Seven power units of a baggage vehicle are to be wired on the bench and dropped into its pedestal as one loaded assembly. Design what carries them.

The units are 84 mm high, with an M4 ear hole 6 mm beyond each end. Their widths are three of 36, then 56, 44, 22 and 40 mm; together they weigh 2.1 kg. Leave about 7 mm between them.

Datum: the pedestal's middle, and the ground. Below is a rail, top at 100 mm, 112 to 140 mm out from the middle plane, with M5 threads 124 out, at 126 forward and 94 back. The end walls leave ±189 lengthwise, their top flanges ±162, slotted to ±179 at 137.7 to 141.5 out. Near each wall, a tapped M5 boss faces outward at ±170, 230 high, its face 137.7 out. The deck closes the space at 251, and the battery fills it to 103 out. Allow for 5 g at door sills.

The units side by side take 270 mm, and gaps of about 7 mm make that 312, so the plate is 318 mm long. It stands upright with the units on its outer face, where they can be wired and reached from the side.

A 28 mm foot rests on the rail and takes two screws. A foot alone would let a 146 mm high wall sway, so a tongue at each end reaches 19 mm out to the tapped bosses. Their holes are 6.5 mm for M5, to take up the frame's welding scatter. A 13 mm lip stiffens the top edge and turns outward above the units' ears.

I use 2.28 mm galvanised sheet: it needs no painting after folding. Fourteen self-clinching M4 nuts hold the units, since the sheet is too thin to tap and the back can't be reached beside the battery. The lip's upper face at 246.3 leaves 4.7 mm under the deck.

The model, in CadQuery:

```python
"""Power plate. The nose points to -x, and the plate's outer face to -y; x runs from the drive axle, 16 mm ahead of the pedestal's middle, and z from the ground."""

import cadquery as cq

SKIN = 1.52
SKIRT_T = 2.28
CLEAR = {3: 3.4, 4: 4.5, 5: 5.5, 6: 6.6, 8: 9}
WIDE = {5: 6.5, 6: 8.2, 8: 10.5}
CLINCH = {4: (5.4, 7.9, 2), 5: (6.4, 8.7, 2)}  # self-clinching nuts: hole, body, height
SIDES = (1, -1)
RAIL_Y = 140
RAIL_TOP = 100
RAIL_FLANGE = 28
RAIL_SCREW_X = 110
RAIL_SCREW_Y = 124
PEDESTAL_X = 16
PEDESTAL_L = 388
BULKHEAD_X = PEDESTAL_L / 2 - SKIN
PANEL_L = 318
PANEL_TOP = 244
UNIT_Z = 184
UNIT_H = 84
EAR = 12
PANEL_LIP = 13
TONGUE = (19, 20)
BRACE_SCREW_IN = 22.5
BRACE_SCREW_Z = 230
DRIVE_X = (-123, -80, -37)
FUSE_X = 16
CONTACTOR_X = 73
PRECHARGE_X = 113
CONVERTER_X = 151

BRACE_SEATS = [(PEDESTAL_X + e * (BULKHEAD_X - BRACE_SCREW_IN), BRACE_SCREW_Z) for e in SIDES]
POWER_UNITS = (*DRIVE_X, CONTACTOR_X, FUSE_X, CONVERTER_X, PRECHARGE_X)
ears = [(x, UNIT_Z + s * (UNIT_H + EAR) / 2) for x in POWER_UNITS for s in SIDES]

# Section of the folded sheet; bends have an inside radius of SKIRT_T
line = [
    (-RAIL_Y - PANEL_LIP, PANEL_TOP),
    (-RAIL_Y, PANEL_TOP),
    (-RAIL_Y, RAIL_TOP),
    (-RAIL_Y + RAIL_FLANGE, RAIL_TOP),
]
other = [
    (-RAIL_Y - PANEL_LIP, PANEL_TOP + SKIRT_T),
    (-RAIL_Y + SKIRT_T, PANEL_TOP + SKIRT_T),
    (-RAIL_Y + SKIRT_T, RAIL_TOP + SKIRT_T),
    (-RAIL_Y + RAIL_FLANGE, RAIL_TOP + SKIRT_T),
]
plate = (
    cq.Workplane("YZ", origin=(PEDESTAL_X, 0, 0))
    .polyline(line + other[::-1])
    .close()
    .extrude(PANEL_L / 2, both=True)
)
for corner, radius in (
    (line[1], SKIRT_T),
    (other[1], 2 * SKIRT_T),
    (other[2], SKIRT_T),
    (line[2], 2 * SKIRT_T),
):
    plate = plate.edges(cq.selectors.NearestToPointSelector((PEDESTAL_X, *corner))).fillet(radius)

tongues = (
    cq.Workplane("XZ", origin=(PEDESTAL_X, -RAIL_Y, BRACE_SCREW_Z))
    .rect(PANEL_L + 2 * TONGUE[0], TONGUE[1])
    .extrude(-SKIRT_T)
    .edges("|Y")
    .fillet(3)
)
plate = plate.union(tongues)

outer_face = cq.Workplane("XZ", origin=(0, -RAIL_Y, 0))
flange_top = cq.Workplane("XY", origin=(0, 0, RAIL_TOP + SKIRT_T))
plate = (
    plate.copyWorkplane(outer_face)
    .pushPoints(BRACE_SEATS)
    .hole(WIDE[5], SKIRT_T)
    .copyWorkplane(flange_top)
    .pushPoints([(s * RAIL_SCREW_X, -RAIL_SCREW_Y) for s in SIDES])
    .hole(CLEAR[5], SKIRT_T)
    .copyWorkplane(outer_face)
    .pushPoints(ears)
    .hole(CLINCH[4][0], SKIRT_T)
)

result = plate
```
